Two process-gas lines in a plasma cleaner run from the rear wall to their pressure regulators. Both follow the same path, one 80 mm above the other, so one design serves both.

Start at the tube's seat in the regulator, which faces the rear. The seat in the wall union lies 328.3 mm further back and 77.3 mm to the right, at the same height, and faces the regulator. Both are compression fittings for 6 mm tube, 12 mm deep. They need straight, round tube beyond the socket, so that nut and ferrules can slide back.

The gas is oxygen or argon at up to 3 bar. It must arrive clean: no oil, particles or corrosion. Nothing moves in service, but the fittings are undone now and then. That makes 120 pieces a year.

The two seats are parallel but offset, so the line needs a step: two square bends in one plane. One tube with no joint between the fittings leaves only the two ends that could leak.

I take 6 x 1 mm tube in 316L, which suits oxygen and resists corrosion. At 3 bar the wall sees 0.3 x 2 / 1 = 0.6 MPa, so its thickness serves the ferrules' grip and clean bending rather than pressure. The bends have a radius of 15 mm, two and a half diameters.

The step lies 70 mm before the wall union. After the bend 55 mm stay straight, of which 12 go into the socket and 43 are left for nut and ferrules. The regulator end has 243 mm of straight tube. Between the bends another 47 mm is straight, enough for the bender's clamp.

The tube is cut to about 393 mm and bent on one setting of the tool. Electropolishing in a bath would hardly reach into a 4 mm bore of that length, so the tube is bought bright-annealed, with a smooth bore. After bending its ends are deburred. It is then degreased and flushed inside for oxygen service, blown dry with oil-free nitrogen and capped until it is fitted.

The part in CadQuery (millimetres):

```python
"""Inlet tube."""

import cadquery as cq

WIDTH = 1000
HALF = WIDTH / 2
PANEL_X = 326
PANEL_T = 4
GAS_TUBE, GAS_BORE = 6, 4
SERVICE_X = 420
GAS_AXIS = 12.7
MFC_X = 20
STICK_PITCH = 107.7
GAS_SOCKET = 30
GAS_BEND = 15
GAS_LINE_X = PANEL_X + PANEL_T + GAS_AXIS

INLET_TUBE_Y = HALF + MFC_X + STICK_PITCH + GAS_SOCKET
INLET_STEP = SERVICE_X - GAS_LINE_X
INLET_RUN = WIDTH - 14 - INLET_TUBE_Y

# Straight runs joined by square bends.
path = (
    cq.Workplane("XY")
    .moveTo(0, 0)
    .lineTo(0, INLET_RUN - 70 - GAS_BEND)
    .tangentArcPoint((GAS_BEND, INLET_RUN - 70), relative=False)
    .lineTo(INLET_STEP - GAS_BEND, INLET_RUN - 70)
    .tangentArcPoint((INLET_STEP, INLET_RUN - 70 + GAS_BEND), relative=False)
    .lineTo(INLET_STEP, INLET_RUN)
    .wire()
)

result = cq.Workplane("XZ").circle(GAS_TUBE / 2).circle(GAS_BORE / 2).sweep(path)
```
